- Bearing housing at the top of a robot's neck, in which the head's spindle turns.
- It sits inside a column of 2 mm channel, 34 mm between the legs, with its top flush with the column's. Measure from there.
- The column's holes are for M3, 13.5 mm either side of the middle: in the closed side 7 mm down, and in both legs 26 mm down. The leg screws also hold the motor and sensor brackets.
- Spindle: 17 mm, in two flanged ball bearings, 17 x 26 x 5 mm, with flanges 28 mm across and 1 mm thick. The head's gear turns 2 mm above the column.
- Somebody may pull the screen with 30 N, 122 mm above the column's top.
- Two are made a year.

Both bearings must stand in line, so they share one seat bored straight through one block of 6061-T6. Two separate plates would have to be lined up inside the column.

The block is 32 mm high, which sets the bearings' centres 29 mm apart. A 30 N pull at the screen acts 152.5 mm above the lower one, so the upper one takes 30 x 152.5 / 29 = 158 N. The bearing flanges rest on the block's ends; the upper one rises 1 mm and leaves 1 mm under the gear.

Across the column's legs the block is milled to 33.6 mm, 0.4 mm free, with a 0.4 mm lead-in, so that it slides in. The thinnest wall beside the 25.98 mm seat is then 3.8 mm.

That is too little for a thread, so the six M3 holes lie in the corners, 13.5 mm off the middle. The leg holes, 8 mm deep, pass the bore with almost 2 mm of metal between.

CAD program (build123d, mm):

```python
"""Neck block. Origin: its top, flush with the column's."""

from build123d import *

LEAD_IN, FINE_LEAD_IN = 0.4, 0.3
NEST_PLAY = 0.4  # where one piece goes between the legs of a channel, one of the two is milled this much free
COLUMN, COLUMN_WALL, COLUMN_H, COLUMN_PITCH, COLUMN_FIRST = 38, 2, 90, 19, 7
COLUMN_ROW = 13.5
CORE = COLUMN - 2 * COLUMN_WALL
NECK_BLOCK_H = 32
BEARINGS = {  # bore, outside, width, flange
    "F6001": (12, 28, 8, 30.5, 1.5), "F6804": (20, 32, 7, 35, 1.5), "F6803": (17, 26, 5, 28, 1), "F6703": (17, 23, 4, 24.5, 0.8), "F6800": (10, 19, 5, 21, 1), "6800": (10, 19, 5, 0, 0),
    "F688": (8, 16, 5, 18, 1.1)}
SEATS = {kind: round(outside - (0.02 if outside > 20 else 0.01), 2) for kind, (_, outside, *_) in BEARINGS.items()}  # N7, the smallest M7
DOWN = (0, 0, -1)
BACK = (0, 1, 0)
ON_BASE = (Align.CENTER, Align.CENTER, Align.MIN)
BOTH = (-1, 1)


def aim(at, way, x=None):
    return Location(Plane(origin=at, x_dir=x, z_dir=way))


def grid(xs, ys, zs=(0,)):
    return [(x, y, z) for x in xs for y in ys for z in zs]


def pair(half, middle=0):
    return (middle - half, middle + half)


def holes(d, depth, way, points):
    with Locations(*[aim(p, way) for p in points]):
        Cylinder(d / 2, depth, align=ON_BASE, mode=Mode.SUBTRACT)


def block(xs, ys, zs, mode=Mode.ADD):
    with Locations((min(xs), min(ys), min(zs))):
        Box(max(xs) - min(xs), max(ys) - min(ys), max(zs) - min(zs), align=Align.MIN, mode=mode)


def nested_block(xs, ys, zs, across):
    """A block that goes between a channel's legs: its two milled sides lie across this axis, and have a lead-in all round."""
    with BuildPart() as piece:
        block(xs, ys, zs)
        chamfer(piece.faces().filter_by(across).edges(), LEAD_IN)
    return piece.part


COLUMN_ROWS = [COLUMN_FIRST + k * COLUMN_PITCH for k in range(5)]
CORE_X = (CORE - NEST_PLAY) / 2

with BuildPart() as housing:
    add(nested_block(pair(CORE_X), pair(CORE / 2), (-NECK_BLOCK_H, 0), Axis.X))
    holes(SEATS["F6803"], NECK_BLOCK_H, DOWN, [(0, 0, 0)])  # N7 seat for two F6803
    chamfer(housing.edges().filter_by(GeomType.CIRCLE), FINE_LEAD_IN)
    for side in BOTH:
        holes(3, 8, (-side, 0, 0), grid([side * CORE_X], pair(COLUMN_ROW), [COLUMN_ROWS[-2] - COLUMN_H]))
    holes(3, 8, BACK, grid(pair(COLUMN_ROW), [-CORE / 2], [COLUMN_ROWS[-1] - COLUMN_H]))

result = housing.part
```
